Backbone of a small air gripper; five pieces bolt to it. Datum: front face, underside and centre line (x right, y back, z up; mm). 600 a year, indoors.
- Front: an air block covers x -16 to 6, z 8.5 to 42.5. It has a 10 mm pilot at (0, 20.5), a 3 mm dowel at (-12, 37.5), and M3 screws from behind at (2, 11.5) and (-5.5, 37.5). An air fitting 8 mm across screws into the pilot and runs out behind the plate.
- Back: a wrist clamp, M3 screws from the front at (±13, 28), 3 mm dowels at (±7.5, 30.5). This joint takes 3.4 N m.
- Below: a 6 mm plate, its underside at z -0.4, running out to the left; M3 screws at x 7 and 18.5, y 7.4.
- A blade passes at x -18 to -11, z 11.1 to 20.9.
- Behind: a tube hook, M4 at (23, 15), 2 mm dowel at (29.5, 17.5); an inlet bracket, M2.5 screws at (16.5, 42.5) and (0, 45), with a 5 mm wide key between them.

Five neighbours want accurate holes in one piece, so I mill it from 6061-T6 and anodise it. It is 10 mm thick, which leaves 6 mm under the sunk heads of the clamp's screws. These heads must be sunk, because the air block covers the left one; a 4 mm counterbore takes the 3 mm head.

The foot grows to 16 mm, so that the plate below has a deep seat behind its screws. That seat is a rebate 5.6 mm high, which lets the 6 mm plate stand out by the 0.4 mm asked.

The left side is notched back to x -9, 2 mm clear of the blade, and further down to x -1.5 for the lower plate's arm.

The bracket's key gets a pocket 5 mm deep, whose floor is its seat. The hook's dowel is only 2 mm, as it stands 2.5 mm from the edge. Two spare M3 holes are added in the foot.

The model, in build123d:

```python
"""Centre plate."""

from math import atan2, degrees, hypot
from build123d import *

BACK = (0, 1, 0)
FRONT = (0, -1, 0)
DOWN = (0, 0, -1)
EDGE = 0.5
LEAD_IN, HOLE_EDGE = 0.3, 0.6
PITCH = {1.6: 0.35, 2.5: 0.45, 3: 0.5, 4: 0.7, 5: 0.8}
CLEARANCE = {1.6: 1.8, 2.5: 2.9, 3: 3.4, 4: 4.5}
COUNTERBORE = {1.6: 3.2, 2.5: 5.2, 3: 6, 4: 7.5}
RUN_OUT = 2  # pitches drilled beyond a blind thread
DOWEL_D = 3
DOWEL_DEPTH = 5
REAM_STOCK = 0.3
REAM_ROOM = 1
SLIDING_T = 6
PLATE_T, FOOT_T = 10, 16
HEAD_HALF, PLATE_H, LEDGE_Z, LEG_LEFT, LEG_RIGHT = 20.5, 48.5, 22, -1.5, 32
NOTCH_X, NOTCH_Z, NOTCH_TOP = -9, 9.5, 23.5  # the blade and the lower plate's arm pass here
TOE = [(33.6, 0, 0), (33.6, 0.9, 0), (LEG_RIGHT, 1.9, 2.2)]
PLATE_OUTLINE = [(LEG_LEFT, 0, 0), *TOE, (LEG_RIGHT, LEDGE_Z, 1.5), (HEAD_HALF, LEDGE_Z, 4), (HEAD_HALF, PLATE_H, 3.5),
                 (-HEAD_HALF, PLATE_H, 3.5), (-HEAD_HALF, NOTCH_TOP, 2), (NOTCH_X, NOTCH_TOP, 2.2), (NOTCH_X, NOTCH_Z, 2), (LEG_LEFT, NOTCH_Z, 2.5)]
FOOT_LEFT, FOOT_H = 8, 12.8
FOOT_OUTLINE = [(FOOT_LEFT, 0, 0), *TOE, (LEG_RIGHT, FOOT_H, 0), (28.4, FOOT_H, 2), (25.4, FOOT_H - 3, 2.5), (17.5, FOOT_H - 3, 2.5),
                (17.5, LEDGE_Z - 0.5, 2), (FOOT_LEFT, LEDGE_Z - 0.5, 2)]  # the thicker foot, which cradles the hook
SPARE_HOLES = [(12.5, 17.5), (12.5, 11)]  # M3, unused in this build
ADAPTER_BORE, BRACKET_BORE = 4, 2.7  # depths of the counterbores
HOOK_SCREW, HOOK_DOWEL = (23, 15), (29.5, 17.5)
HOOK_DOWEL_D = 2  # a slim pin, as it stands near the leg's edge
SLIDING_Y, GAP, PASSING = 3, 0.3, 0.4  # room beside a fixed piece, and how far the lower plate stands out
REBATE_Y, REBATE_RIGHT, REBATE_H = SLIDING_Y - GAP, 26, SLIDING_T - PASSING  # seat of the sliding plate
REBATE = [(-8, -6, 0), (REBATE_RIGHT, -6, 0), (REBATE_RIGHT, REBATE_H, 2.2), (-8, REBATE_H, 0)]
SPLITTER_Z = 8.5
CROSS_Z = 12
PILOT_D = 10
SPLITTER_DOWEL = (-12, 29)  # the pilot locates the block; the dowel, tight here and in a slot of the block that points at the pilot, only clocks it
SPLITTER_SCREWS = [(2, 3), (-5.5, 29)]
ROOT_SCREWS, ROOT_THREAD = [(7, 4.4), (18.5, 4.4)], 7
ADAPTER_Z = 28
ADAPTER_SCREW_X = 13
ADAPTER_SCREWS = [(side * ADAPTER_SCREW_X, ADAPTER_Z) for side in (-1, 1)]
ADAPTER_DOWELS = [(side * 7.5, 2.5) for side in (-1, 1)]  # (x, z)
BRACKET_Z, BRACKET_SCREW_X, TAB_SCREW_Z = 42.5, 16.5, 2.5
BRACKET_SCREWS = [(BRACKET_SCREW_X, BRACKET_Z), (0, BRACKET_Z + TAB_SCREW_Z)]
KEY_W = 5.2
KEY_T = 5
KEY_X, KEY_Z = BRACKET_SCREW_X / 2, TAB_SCREW_Z / 2
KEY_L, KEY_TURN = hypot(BRACKET_SCREW_X, TAB_SCREW_Z) + KEY_W, -degrees(atan2(TAB_SCREW_Z, BRACKET_SCREW_X))


def outline(corners, plane=Plane.XY):
    """A face through corners (u, v, radius)."""
    with BuildSketch(plane) as sketch:
        turning = sum(a[0] * b[1] - b[0] * a[1] for a, b in zip(corners, corners[1:] + corners[:1]))
        Polygon(*[c[:2] for c in (corners if turning > 0 else corners[::-1])], align=None)
        for u, v, radius in corners:
            if radius:
                fillet(sketch.vertices().sort_by_distance((u, v, 0))[0], radius)
    return sketch.sketch


def upright(y):
    """The (x, z) plane at y; it faces the front."""
    return Plane.XZ.offset(-y)


def at_y(y, points):
    return [(x, y, z) for x, z in points]


def facing(way, point, x_dir=None):
    return Plane(origin=point, x_dir=x_dir, z_dir=way).location


def on(way, *points):
    """Places for holes in a face that looks that way."""
    return Locations(*[facing(way, point) for point in points])


def drilled(diameter, depth):
    Cylinder(diameter / 2, depth, align=(Align.CENTER, Align.CENTER, Align.MAX), mode=Mode.SUBTRACT)


def tapped(size, depth):
    drilled(size, depth)
    drilled(size - PITCH[size], depth + RUN_OUT * PITCH[size])


def dowelled(depth, diameter=DOWEL_D):
    drilled(diameter, depth)
    drilled(diameter - REAM_STOCK, depth + REAM_ROOM)
    mouth(diameter)


def mouth(diameter, edge=LEAD_IN):
    """The chamfer at a hole's mouth."""
    Cone(diameter / 2, diameter / 2 + edge, edge, align=(Align.CENTER, Align.CENTER, Align.MAX), mode=Mode.SUBTRACT)


def chamfered(diameter, edge=LEAD_IN):
    CounterSinkHole(diameter / 2, diameter / 2 + edge, counter_sink_angle=90)


def counterbored(size, depth):
    CounterBoreHole(CLEARANCE[size] / 2, COUNTERBORE[size] / 2, depth)


def rim(part, way):
    """The outer edges of the face that lies furthest that way."""
    return part.faces().sort_by(Axis((0, 0, 0), way))[-1].outer_wire().edges()


with BuildPart() as plate:
    extrude(outline(PLATE_OUTLINE, upright(0)), -PLATE_T)
    chamfer(rim(plate, FRONT), EDGE)
    extrude(outline(FOOT_OUTLINE, upright(PLATE_T)), PLATE_T - FOOT_T)
    extrude(outline(REBATE, upright(REBATE_Y)), -FOOT_T, mode=Mode.SUBTRACT)
    with BuildSketch(upright(PLATE_T)):
        with Locations((KEY_X, BRACKET_Z + KEY_Z)):
            SlotOverall(KEY_L, KEY_W, rotation=KEY_TURN)
    extrude(amount=KEY_T, mode=Mode.SUBTRACT)
    with on(FRONT, *at_y(0, ADAPTER_SCREWS)):
        counterbored(3, ADAPTER_BORE)
        mouth(COUNTERBORE[3])
    with on(FRONT, *at_y(0, BRACKET_SCREWS)):
        counterbored(2.5, BRACKET_BORE)
    with on(FRONT, *at_y(0, SPARE_HOLES)):
        chamfered(3, HOLE_EDGE)
    with on(FRONT, *at_y(0, [HOOK_SCREW])):
        chamfered(4, HOLE_EDGE)
    with on(FRONT, *at_y(0, [HOOK_DOWEL])):
        chamfered(HOOK_DOWEL_D - REAM_STOCK, HOLE_EDGE)
    with on(BACK, *at_y(PLATE_T, [HOOK_DOWEL])):
        dowelled(DOWEL_DEPTH, HOOK_DOWEL_D)
    with on(BACK, *[(x, PLATE_T, ADAPTER_Z + z) for x, z in ADAPTER_DOWELS]):
        dowelled(DOWEL_DEPTH)
    with on(FRONT, *[(x, 0, SPLITTER_Z + z) for x, z in SPLITTER_SCREWS]):
        Hole(CLEARANCE[3] / 2)
    with on(FRONT, (0, 0, SPLITTER_Z + CROSS_Z)):
        chamfered(PILOT_D)
    with on(FRONT, (SPLITTER_DOWEL[0], 0, SPLITTER_Z + SPLITTER_DOWEL[1])):
        dowelled(DOWEL_DEPTH)
    with on(DOWN, *[(x, SLIDING_Y + y, REBATE_H) for x, y in ROOT_SCREWS]):
        tapped(3, ROOT_THREAD)

result = plate.part
```
